We need a support for one half of a thin round cover that encloses a position sensor. It hangs under a flat steel plate and is centred on the joint's axis. Angles are from the block's middle, heights from the plate's underside.

- Plate: M3 threads at ±30° and ±63.75°, and two Ø3 dowels at ±16° standing 3 mm proud, all at 78.2 mm radius.
- Cover: bore Ø168. Four M4 screws come in radially at ±22.5° and ±67.5°, 4.5 mm down, and reach 8 mm inside the cover's wall.
- Read heads sit at ±90°. Each is 36 mm wide and reaches out to 75.5 mm radius.
- A turning blade passes 13 mm down, out to 80 mm radius. Other turning parts beside the block stay within 60 mm radius.

The load is only the cover's weight. Dry air, −15 to +25 °C. Three a year.

This is a light locating job, so a curved bar milled from aluminium 6061-T6 does it. The outer radius is 83.95 mm, which lets the cover close on it with 0.05 mm to spare. The bar is 9.65 mm thick radially, enough for the full 8 mm of each cover screw.

It is 12.5 mm high and clears the turning blade by 0.5 mm. Nothing may stick out below, so the M3 heads sink into 3.2 mm counterbores. The ends are cut off 24 mm from the line through the read heads, which leaves 6 mm beside each head.

One dowel hole is round and the other is a slot 0.6 mm longer than it is wide. The pair fixes the bar's position without fighting over the hole spacing or the difference in shrinkage between aluminium and steel.

CAD program (OpenSCAD, mm):

```openscad
// Band block. The joint's axis is Z, the plate's underside is at z = -20 and the block's middle is at 90 degrees, on +Y.

$fn = 96;
eps = 0.01;

CLEAR = 3.4;  // M3
CBORE = 6;
SMALL_PIN = 3;
SLIP = 0.02;
DOWEL_FLOAT = 0.6;  // the second dowel's slot is so much longer than wide, along the line through both dowels
BAND_R = 86;
BAND_WALL = 2;
BAND_SCREW_Z = -24.5;
BAND_ANGLES = [for (k = [0:3]) 22.5 + 45 * k];
PLATE_Z = -20;
PLATE_R = BAND_R - BAND_WALL - 0.05;
BAR_R = 74.3;
BAR_END = 24;
BAR_Z = -32.5;
BAR_SINK = 3.2;
BAR_HOLE_R = 78.2;
BAR_DOWEL_DEPTH = 3.5;
BAR_SCREWS = [for (a = [-63.75, -30, 30, 63.75]) polar(BAR_HOLE_R, 90 + a)];
BAR_DOWELS = [for (a = [-16, 16]) polar(BAR_HOLE_R, 90 + a)];

function polar(r, angle) = [r * cos(angle), r * sin(angle)];

// Down from the origin
module drilled(d, depth) {
    translate([0, 0, -depth])
        cylinder(d = d, h = depth + eps);
}

module counterbored(sink, depth) {
    drilled(CLEAR, depth);
    drilled(CBORE, sink);
}

module blind_reamed(d, depth) {
    drilled(d, depth);
    drilled(d - 0.2, depth + 0.5);
}

module dowel_slot(d, depth) {
    hull()
        for (x = [-1, 1] * DOWEL_FLOAT / 2)
            translate([x, 0, 0])
                drilled(d, depth);
}

module band_block_plan() {
    intersection() {
        difference() {
            circle(PLATE_R, $fn = 720);
            circle(BAR_R, $fn = 720);
        }
        translate([-BAND_R, BAR_END])
            square([2 * BAND_R, BAND_R]);
    }
}

module bar_holes() {
    for (p = BAR_SCREWS)
        translate([p.x, p.y, BAR_Z])
            rotate([180, 0, 0])
                counterbored(BAR_SINK, PLATE_Z - BAR_Z + eps);

    for (a = BAND_ANGLES)
        rotate([0, 0, a])
            translate([PLATE_R, 0, BAND_SCREW_Z])
                rotate([0, 90, 0])
                    drilled(4, PLATE_R - BAR_R + 1);

    translate([BAR_DOWELS[0].x, BAR_DOWELS[0].y, PLATE_Z])
        blind_reamed(SMALL_PIN + SLIP, BAR_DOWEL_DEPTH);

    translate([BAR_DOWELS[1].x, BAR_DOWELS[1].y, PLATE_Z])
        dowel_slot(SMALL_PIN + SLIP, BAR_DOWEL_DEPTH);
}

difference() {
    translate([0, 0, BAR_Z])
        linear_extrude(PLATE_Z - BAR_Z)
            band_block_plan();
    bar_holes();
}
```
